Where a stage figure's arm meets its shoulder, a 10 mm rod is welded across the outer end of a horizontal socket. This part braces that corner from below. The socket is 23 mm in diameter and 38 mm long. The rod hangs from its outer end and leans 2 degrees outward.

The arm's free end is about 494 mm below the socket's underside and 141 mm forward. A hand may push there with 60 N, sideways or forward. Two set screws enter the socket from the front and must stay within reach of a key. All pieces are welded together and painted for indoor use; 120 of these are made a year.

A sideways push makes 60 × 494 = 30 N m at the corner, and without a brace the weld on the socket's end face would take all of it. A flat corner plate spreads it along two seams: the whole underside of the socket and 46 mm of the rod.

It is laser-cut from S235. The edge along the rod follows its 2 degree lean, so both seams close without grinding. The other edge is 38.8 mm long, which brings it level with the socket's inner end.

The plate is 5 mm thick, because a forward push bends it across its thickness. It is still narrow enough to lie under the middle of the socket, clear of the screws in front. Both tips are cut blunt, as sharp points would burn away in welding.

CAD program (CadQuery, mm):

```python
"""Arm gusset. Its corner, at the origin, lies between socket and rod; x runs inward along the socket's underside, and y points down."""

import math
import cadquery as cq

GUSSET_TIP = 4
SOCKET_D = 23
SOCKET_L = 38
ARM_LEAN = 2
ARM_GUSSET_H, ARM_GUSSET_T = 46, 5

lean = math.tan(math.radians(ARM_LEAN))
length = SOCKET_L + SOCKET_D * lean
foot = -ARM_GUSSET_H * lean
plate = (
    cq.Workplane("XY")
    .polyline([(0, 0), (length, 0), (length, GUSSET_TIP), (foot + GUSSET_TIP / 2, ARM_GUSSET_H), (foot, ARM_GUSSET_H)])
    .close()
    .extrude(ARM_GUSSET_T)
)

result = plate
```
